In the turning camera unit of a robot, two leads of 3.5 mm rise from a slip ring's rotor through a spindle that stands still, and this part must guide them so that they never rub on it, and turn the rotor with the unit at up to 60° a second. From the rotor's shoulder upward, the rotor has a stub of 7 mm diameter, 5.6 mm across its flats and 6 mm long; the spindle's bore is 10 mm and ends at 70 mm, its last 3 mm widened to 15 mm; a fork that turns with the unit lies from 71.3 to 72.8 mm, with an open slot 11.3 mm wide. The slip ring must draw out downward for service. Only the slip ring's friction loads it; 200 a year.

The tube is a sleeve that turns inside the spindle with the leads in it. Two 3.5 mm leads side by side need 7 mm, so the bore is 7.2 mm; the outside is 9.4 mm, which leaves a wall of 1.1 mm and 0.3 mm of air to the spindle all round.

At the foot the bore has flats 5.8 mm apart over 6 mm, to slip on the rotor's stub. Nothing is glued, so the slip ring pulls straight off once its leads are free: their plugs above the tube don't pass the bore, so the crimped contacts are first taken out of them, and the leads then come down with the slip ring. At the top a head with flats 11 mm apart stands in the fork's slot and takes the drive. Below it a 14 mm collar, 2 mm thick, sits partly in the spindle's widened mouth; the fork over it keeps the tube down, with 0.4 mm of end play. The upper mouth flares to 8.8 mm so that no edge cuts the leads.

Flats at both ends, a collar and a long thin bore make it a natural printed part. PA12 is tough and slides well if it touches the spindle.

The part in CadQuery (millimetres):

```python
"""Lead tube. Stands on the slip ring's rotor, turns it by its flats, and carries the leads clear of the standing spindle. The fork over its collar keeps it down.

The rotor's shoulder, on which the foot stands, is at z = -129; z points up.
"""

import cadquery as cq

TILT_Z = 548


def turned(profile):
    """Revolves a closed profile of (diameter, z) about z."""
    return cq.Workplane("XZ").polyline([(d / 2, z) for d, z in profile]).close().revolve(360, (0, 0), (0, 1))


def level(z):
    return cq.Workplane("XY", origin=(0, 0, z))


def pin(d, low, high):
    return level(low).circle(d / 2).extrude(high - low)


def double_d(d, across, low, high):
    """A round with two flats, which look along y."""
    return pin(d, low, high).intersect(level(low).rect(2 * d, across).extrude(high - low))


PLATE_TOP = 396
SHAFT_BORE = 10
SHAFT_END = 22
TUBE_D, TUBE_BORE, TUBE_HEAD_D, TUBE_FLATS, TUBE_HEAD_H = SHAFT_BORE - 0.6, 7.2, 14, 11, 7
TUBE_END_PLAY = 0.4
LEAD_FORK_Z = SHAFT_END + 1.3
PAN_WHEEL_Z = -81
PAN_BASE_Z = (PLATE_TOP - TILT_Z, -122)
SLIP_RING_L = 28
ROTOR_COLLAR = (9, 1)
STUB_FLATS = 5.6
STUB_L = 6
TUBE_COLLAR_T = 2
SPINDLE_FOOT = PAN_BASE_Z[0] - 6
SPINDLE_TOP = PAN_WHEEL_Z + SHAFT_END
STUB_Z = SLIP_RING_L + ROTOR_COLLAR[1]

foot, collar, top = SPINDLE_FOOT + STUB_Z, PAN_WHEEL_Z + LEAD_FORK_Z - TUBE_END_PLAY, SPINDLE_TOP + TUBE_HEAD_H
tube = (
    pin(TUBE_D, foot, top)
    .union(pin(TUBE_HEAD_D, collar - TUBE_COLLAR_T, collar))
    .union(double_d(TUBE_HEAD_D, TUBE_FLATS, collar, top))
    .cut(turned([(0, foot + STUB_L), (TUBE_BORE, foot + STUB_L), (TUBE_BORE, top - 2), (TUBE_BORE + 1.6, top), (0, top)]))
    .cut(double_d(TUBE_BORE, STUB_FLATS + 0.2, foot, foot + STUB_L))
)
mouth = tube.faces("<Z").val().innerWires()[0]
result = tube.newObject(mouth.Edges()).chamfer(0.3)
```
